Needed: 6,000 springs a year, each pressing a copper contact finger against a bus bar with about 160 N. The finger runs warm and can't be trusted to keep its own force.

Measure along the finger from the line of two M6 bolts, 22 mm apart, which clamp spring and finger together under washers 13.2 mm across or, on the stab's other side, under bare nuts 10 mm across flats. The finger's outer face is flat, 5.2 mm from the stab's centre plane. It is 40 mm wide and split down the middle from 25 mm onward. Press it at 83 mm, halfway along its grip. The spring works inside a sleeve whose wall is 11 mm from the centre plane and which is 43 mm high, narrowing to 42 mm at its mouth. The plug is pushed on and pulled off only rarely.

A leaf that shares the finger's bolts needs no extra fastening. I use spring steel, 2 mm thick and 40 mm wide, laser cut, bent and blackened.

On the bus bar it lies flat on the finger for the first 14 mm, bows out by 2.5 mm, and returns to touch at 83 mm. The force therefore lands at the middle of the grip and not somewhere along the finger's length. At the crest its outer face is 9.7 mm from the centre plane, inside the 11 mm.

A 2 mm slot from 25 mm to the tip matches the finger's split, so each half is pressed on its own. At the edge of a nut, which is the worse side, 160 N acts 78 mm away. With 40 x 2² / 6 = 26.7 mm³ the stress is about 470 MPa, which spring steel holds and copper would not. Bends have a radius of 8 mm, four thicknesses. It is formed further inward than its working shape, so that the bar spreads it and loads it. A spring bent to the working shape itself would not press at all. With 40 x 2³ / 12 = 26.7 mm⁴, 160 N bends the leaf by 160 x 78³ / (3 x 206,000 x 26.7) = 4.6 mm at the tip, and by 4.6 x 40² x (3 x 78 - 40) / (2 x 78³) = 1.5 mm at the crest, 40 mm from the nut. The program draws the free shape: its crest stands out by 1 mm instead of 2.5 mm, and its tip lies 4.6 mm further in than on the bar.

CAD program (OpenSCAD, mm):

```openscad
// Stab spring. Drawn free: the bus bar spreads its tips by 4.6, and they press the fingers in the middle of their grip.

$fn = 96;

BACK = 466;
CLEAR = 6.6;
BUS_EDGE = 565;
BAR_T = 6.35;
CLIP_T = 2;
CLIP_BOLTS = [-11, 11];
CLIP_SIDE = BAR_T / 2 + CLIP_T;
STAB_Y = BACK + 26;
STAB_W = 40;
STAB_GRIP = 20;
BEND_STEPS = 8;

function heading(a, b) = atan2(b[1] - a[1], b[0] - a[0]);
function normal(h) = [-sin(h), cos(h)];

// Arc around the corner b, at a distance s to the left of the middle line of radius r.
function bend(a, b, c, r, s) =
    let (
        h0 = heading(a, b),
        h1 = heading(b, c),
        turn = sign(h1 - h0),
        centre = b + turn * r / (1 + cos(h1 - h0)) * (normal(h0) + normal(h1))
    )
    [for (i = [0 : BEND_STEPS])
        centre + (s - turn * r) * normal(h0 + (h1 - h0) * i / BEND_STEPS)];

// One face of the sheet, at a distance s to the left of the middle line.
function side(p, r, s) =
    let (n = len(p) - 1)
    concat(
        [p[0] + s * normal(heading(p[0], p[1]))],
        [for (i = [1 : n - 1]) each bend(p[i - 1], p[i], p[i + 1], r, s)],
        [p[n] + s * normal(heading(p[n - 1], p[n]))]
    );

function reversed(p) = [for (i = [len(p) - 1 : -1 : 0]) p[i]];

// Sheet that is bent along a middle line, with r inside its bends.
module bent(middle, width, t, r) {
    linear_extrude(height = width, center = true)
        polygon(concat(
            side(middle, r + t / 2, -t / 2),
            reversed(side(middle, r + t / 2, t / 2))
        ));
}

module stab_leaf(line, r) {
    difference() {
        bent(concat([[line[0][0], -12]], line), STAB_W, CLIP_T, r);

        // Slot between the two fingers
        translate([0, 25, -1])
            cube([20, 95, 2]);

        for (v = CLIP_BOLTS)
            translate([0, 0, v])
                rotate([0, 90, 0])
                    cylinder(d = CLEAR, h = 20);
    }
}

x = CLIP_SIDE + CLIP_T / 2;

stab_leaf([[x, 14], [x + 1, 45], [x - 4.6, BUS_EDGE + STAB_GRIP / 2 - STAB_Y]], 4 * CLIP_T);
```
